- Keeps a drone's battery from sliding along its floor once the aircraft is balanced; one stands at each end.
- The battery is 66 mm wide and 44 mm high, weighs 880 g and rests on the floor.
- The floor is 2 mm thick, with a lengthwise slot 8.2 mm wide and 44 mm long at each end of the battery.
- A slider below the floor runs in the slot and offers an M3 thread, 8 mm from the battery's end face.
- The screw is tightened from above, with the battery in place.
- A 10 g landing pushes the battery against one stop with 86 N.
- 240 a year.

The battery's position is found by balancing, so the stop must clamp anywhere along the slot. One M3 screw through a 3.4 mm hole squeezes the floor between stop and slider. With friction of 0.25 on both faces, holding 86 N takes 86 / 0.5 = 172 N of clamping, which is modest for an M3 screw.

The part is an open bracket, printed in PA12. A face 32 mm wide, 18 mm high and 2.5 mm thick meets the battery. Its foot is 2 mm thick and 16 mm long. Two sloping side walls, each 2 mm, tie face to foot, because the face alone would fold back in a landing.

Between the side walls 28 mm stays open above the screw, so a key reaches it beside the battery. With the battery set far aft, the holder of its socket hangs over the rear screw, which then needs a short angled key. The shape is symmetrical, and the same piece turned round serves the other end.

The model, in FreeCAD:

```python
"""Battery stop."""

import FreeCAD as App
import Part
from FreeCAD import Vector

STOP_LONG = 16
STOP_FOOT = 2
M3_CLEAR = 3.4


def block(xs, ys, zs):
    """A box between two values on each axis."""
    return Part.makeBox(*(abs(b - a) for a, b in (xs, ys, zs)), Vector(min(xs), min(ys), min(zs)))


profile = [
    (-STOP_LONG / 2, 0),
    (STOP_LONG / 2, 0),
    (STOP_LONG / 2, 18),
    (STOP_LONG / 2 - 2.5, 18),
    (-STOP_LONG / 2, STOP_FOOT),
]
points = [Vector(-16, y, z) for y, z in profile]
stop = Part.Face(Part.makePolygon(points + points[:1])).extrude(Vector(32, 0, 0))
stop = stop.cut(block((-14, 14), (-STOP_LONG, STOP_LONG / 2 - 2.5), (STOP_FOOT, 20)))
stop = stop.cut(Part.makeCylinder(M3_CLEAR / 2, STOP_FOOT + 2, Vector(0, 0, -1)))

result = stop.removeSplitter()
Part.show(result)
```
